- Guards the cables that rise through the hollow base joint of a welding robot, and gives the joint's grease seal a still surface to run on.
- Datum: underside of the base's deck; heights are upward, on the joint's axis.
- Deck: 70 H7 bore, 22.5 mm long, open from below.
- Around the tube: a 73 mm bore from 24 to 142 mm; from 78 mm up it turns, at up to 983 rpm.
- Seal for a 70 mm shaft, from 143 to 151 mm; it turns ±170° at up to 165°/s.
- Above it, a 74 mm bore, which opens into a cable room at 156 mm.
- Cables fill a 53 mm circle and twist with the joint.
- Grease outside, dry cables inside.
- 400 a year.

The tube must stay fixed while the joint turns round it, so it is pressed into the deck. It is turned from thick-walled C45 tube and blackened.

The seat is 70.08 mm across and 21 mm long. Above it the tube drops to 69.9 mm, so it slides up through the bore before the press fit begins. A 75 mm flange, 4 mm thick, stops it against the deck.

The 69.9 mm surface also serves the seal and leaves 1.55 mm to the turning bore. Turning leaves a fine spiral that would work grease past the seal's lip, so from 142 to 152 mm this surface must be plunge-ground to Ra 0.2 to 0.8 µm before the tube is blackened. The tube ends at 156 mm, 5 mm past the seal. A 62 mm bore leaves 4.5 mm round the cables and a wall of almost 4 mm. Both inner edges have 1 mm chamfers where the cables pass.

CAD program (FreeCAD, mm):

```python
"""Cable tube."""

import FreeCAD as App
import Part
from FreeCAD import Vector


def spun(profile):
    """A body of revolution about z, from corners (r, z)."""
    points = [Vector(r, 0, z) for r, z in profile]
    face = Part.Face(Part.makePolygon(points + points[:1]))
    return face.revolve(Vector(0, 0, 0), Vector(0, 0, 1), 360)


def chamfered(*corners):
    """A turned section from corners (r, z) or (r, z, chamfer)."""
    points = []
    for k, (r, z, *size) in enumerate(corners):
        if size:
            for i in (k - 1, (k + 1) % len(corners)):
                towards = Vector(corners[i][0] - r, corners[i][1] - z, 0).normalize()
                points.append((r + towards.x * size[0], z + towards.y * size[0]))
        else:
            points.append((r, z))
    return points


CABLE_TUBE = chamfered((31, -4, 1), (37.5, -4, 0.5), (37.5, 0), (35.04, 0), (35.04, 21), (34.95, 22), (34.95, 156, 1), (31, 156, 1))  # pressed into the deck

tube = spun(CABLE_TUBE)

result = tube
Part.show(result)
```
